Seven driven rollers press timber onto the bed of a four-side moulder, and this member carries them all across two columns that raise and lower it. Measured from the outfeed column's axis, the other column stands at 1,498 mm; the rollers' four hangers bolt to the front face at 174, 700, 1,097 and 1,317 mm, steel ribs for the gearboxes join the rear, the feed motor stands on top, and air fittings reach out to about 1,640 mm. At full air pressure each roller pushes up with 960 N, some 190 mm in front of the columns' plane; the hangers must stand in line, the workshop is dusty, and 360 are built a year.

The rollers push up with 7 × 960 N = 6.7 kN, and they do it well in front of the columns, so the beam is twisted as well as bent. A closed box resists both. I saw it from 120 × 140 mm S235 box section with 14 mm walls, 1,725 mm long; the steel takes the ribs' welds.

It is milled to 110 × 134 mm, which leaves walls of 9 and 11 mm. With the load spread over 1,498 mm, it bends 5 × 6,720 × 1,498³/(384 × 210,000 × 11.3 × 10⁶) = 0.12 mm. The twist, 640 N m toward each column, is about 3 MPa in the thinner walls.

Welding pulls a tube out of true, so the seats for hangers and columns are milled and drilled afterwards. The hangers' M10 bolts pass right through from the rear. The column bolts screw into the 11 mm floor, a little more than their diameter. The infeed end runs 160 mm past its column, for the air fittings.

CAD program (CadQuery, mm):

```python
"""Beam tube. x runs toward the infeed end, with the outfeed column's axis at x = 62; the front face lies in y = 0 and the underside in z = 0."""

import math
import cadquery as cq


def polar(r, angle):
    return r * math.cos(math.radians(angle)), r * math.sin(math.radians(angle))


BED_Z = 800
THICKNESS = 65
CUT_R = 57.5
TOP_X = 515
TOP_Z = BED_Z + THICKNESS + CUT_R
COLUMN_X = (62, 1560)
COLUMN_Y = 325
HOUSING_W = 124
BEAM_X = (-5, 1720)
BEAM_Y = (270, 380)
BEAM_Z = (1062, 1196)
BEAM_SECTION, BEAM_WALL = (120, 140), 14  # the box section that it is milled from
BEAM_W, BEAM_H = BEAM_Y[1] - BEAM_Y[0], BEAM_Z[1] - BEAM_Z[0]
COLUMN_CAP_BOLTS = [(x + dx, COLUMN_Y - BEAM_Y[0] + dy) for x in COLUMN_X for dx in (-46, 46) for dy in (-34, 34)]
BEAM_EYES, BEAM_EYE_THREAD = (450, 1700), 12  # for eye bolts
HEAD_STOP_GAP = 58
HEAD_STOP_Z = TOP_Z + HOUSING_W / 2 + HEAD_STOP_GAP - BEAM_Z[0]
HEAD_STOP_SCREWS = [(TOP_X + x, HEAD_STOP_Z + 46) for x in (-25, 25)]
HANGER_X = (236, 762, 1159, 1379)
HANGER_BOLTS = [(x, z - BEAM_Z[0]) for x in HANGER_X for z in (1095, 1150)]
FEED_PLATE_SCREWS = [(x, y) for x in (1100, 1320, 1550) for y in (55, 90)]
HOLD_AT = (920, 1132 - BEAM_Z[0])
HOLD_SCREWS = [(HOLD_AT[0] + x, HOLD_AT[1] + z) for x, z in (polar(28, a) for a in range(45, 360, 90))]
REGULATOR_AT, AIR_GUN_AT = (1590, 1142 - BEAM_Z[0]), (1690, 1180 - BEAM_Z[0])
REGULATOR_SCREWS = [(REGULATOR_AT[0] + x, REGULATOR_AT[1] + 25) for x in (-30, 30)]
TEE_X = (124, 363, 597, 844, 976, 1310, 1500)
TEE_Y = 285
TEE_SCREWS = [(x, TEE_Y + 14 - BEAM_Y[0]) for x in TEE_X]
SWITCH_TEE_SCREW = (1696, TEE_Y + 15 - 14 - BEAM_Y[0])
BEAM_CLIPS = [(1656, 22), (1705, 66)]
HEAD_CLIPS = [(x, 26) for x in (630, 900, 1195, 1430, 1695)]


def bottom(d, points):
    return cq.Workplane("XY").pushPoints(points).circle(d / 2).extrude(BEAM_WALL)


def top(d, points):
    return cq.Workplane("XY", origin=(0, 0, BEAM_H)).pushPoints(points).circle(d / 2).extrude(-BEAM_WALL)


def front(d, points, depth=BEAM_WALL):
    return cq.Workplane("XZ").pushPoints(points).circle(d / 2).extrude(-depth)


def back(d, points):
    return cq.Workplane("XZ", origin=(0, BEAM_W, 0)).pushPoints(points).circle(d / 2).extrude(BEAM_WALL)


tube = (
    cq.Workplane("YZ", origin=(BEAM_X[0], BEAM_W / 2, BEAM_H / 2))
    .rect(BEAM_W, BEAM_H)
    .rect(*[rolled - 2 * BEAM_WALL for rolled in BEAM_SECTION])
    .extrude(BEAM_X[1] - BEAM_X[0])
    .cut(front(11, HANGER_BOLTS, BEAM_W))
    .cut(bottom(10, COLUMN_CAP_BOLTS))
    .cut(top(4, [*TEE_SCREWS, SWITCH_TEE_SCREW]))
    .cut(top(8, FEED_PLATE_SCREWS))
    .cut(front(8, [*HOLD_SCREWS, AIR_GUN_AT]))
    .cut(front(5, REGULATOR_SCREWS))
    .cut(bottom(5, BEAM_CLIPS))
    .cut(back(5, HEAD_CLIPS))
    .cut(back(8, HEAD_STOP_SCREWS))
    .cut(top(BEAM_EYE_THREAD, [(x, BEAM_W / 2) for x in BEAM_EYES]))
)

result = tube
```
